- Job: the turning face to which a picking robot's gripper is bolted.
- Datum: the gripper's seat, on the turning axis; heights run upward.
- Gripper: ISO 9409-1-31.5-4-M5. Four M5 on a 31.5 mm circle at 45°, a 5 mm pin on that circle at 90°, a 20 mm centring boss.
- Bearing: 50 mm bore, 7 mm wide, lower face at 2 mm. The opening below it is 60 mm.
- Drive: a 54 mm flange comes down on the bearing's inner ring. It has six M3 screws on a 44 mm circle, from 30° in steps of 60°, and two 3 mm pins on it at 0° and 180°.
- Load: 10 kg payload; 24 Nm peak, reversing.
- Its mass counts against the payload.
- 60 a year.

Two bolted interfaces and a bearing seat have to share a very thin disc that travels with the load. Titanium grade 2 keeps it light and needs no coating. It is turned, then drilled.

A 54 mm lip, 2 mm thick, bears on the bearing's inner ring from below and clears the 60 mm opening. The 50 mm seat above is 6.8 mm high, so the 7 mm ring stands 0.2 mm proud and the drive's flange clamps it. The whole piece is 8.8 mm high.

The two 3 mm pins take the torque: 24 / 0.044 = 545 N each, or 77 MPa in shear. The screws then only clamp and carry the payload's pull. Screw and pin holes go right through, which gives the M5 threads the full height. At 90° the gripper's pin and a drive screw lie in line, with 2.25 mm of metal between them. The 20 mm recess is 4 mm deep, and a 16 mm hole runs on through the middle.

The part in CadQuery (millimetres):

```python
"""Tool flange. z runs upward; the gripper's seat lies at z = -6.5."""

import math
import cadquery as cq

TOOL_BEARING, TOOL_BEARING_Z = (50, 65, 7), -4.5  # 61810
BEARING_NIP = 0.2  # the bearing's inner ring stands proud of its seat, so that the drive's flange clamps it
TOOL_D, TOOL_LIP, TOOL_PCD, TOOL_RECESS, TOOL_PIN_D, YOKE_PCD, YOKE_PIN_D = 54, 2, 31.5, (20, 4), 5, 44, 3  # ISO 9409-1-31.5-4-M5
RETAINER_Z = TOOL_BEARING_Z + TOOL_BEARING[2]


def polar(radius, angle):
    return radius * math.cos(math.radians(angle)), radius * math.sin(math.radians(angle))


def bolt_circle(pcd, count, start=0.0):
    return [polar(pcd / 2, start + 360 * k / count) for k in range(count)]


def half_section(outside, inside):
    """Half of a turned piece, from two chains of (diameter, z)."""
    return cq.Workplane("XZ").polyline([(d / 2, z) for d, z in outside + inside[::-1]]).close()


YOKE_HOLES = bolt_circle(YOKE_PCD, 6, 30)
YOKE_PINS = bolt_circle(YOKE_PCD, 2)
TOOL_HOLES = bolt_circle(TOOL_PCD, 4, 45)
TOOL_FACE, TOOL_TOP = TOOL_BEARING_Z - TOOL_LIP, RETAINER_Z - BEARING_NIP
TOOL_OUTSIDE = [(TOOL_D - 1, TOOL_FACE), (TOOL_D, TOOL_FACE + 0.5), (TOOL_D, TOOL_BEARING_Z), (TOOL_BEARING[0] + 0.01, TOOL_BEARING_Z),
                (TOOL_BEARING[0] + 0.01, TOOL_TOP - 0.5), (TOOL_BEARING[0] - 1, TOOL_TOP)]
TOOL_INSIDE = [(TOOL_RECESS[0] + 1, TOOL_FACE), (TOOL_RECESS[0], TOOL_FACE + 0.5), (TOOL_RECESS[0], TOOL_FACE + TOOL_RECESS[1]), (16, TOOL_FACE + TOOL_RECESS[1]), (16, TOOL_TOP)]

height = TOOL_TOP - TOOL_FACE
flange = half_section(TOOL_OUTSIDE, TOOL_INSIDE).revolve(360, (0, 0), (0, 1))
for points, d in ((TOOL_HOLES, 5), ([(0, TOOL_PCD / 2)], TOOL_PIN_D), (YOKE_HOLES, 3), (YOKE_PINS, YOKE_PIN_D)):
    flange = flange.cut(cq.Workplane("XY", origin=(0, 0, TOOL_TOP)).pushPoints(points).circle(d / 2).extrude(-height))

result = flange
```
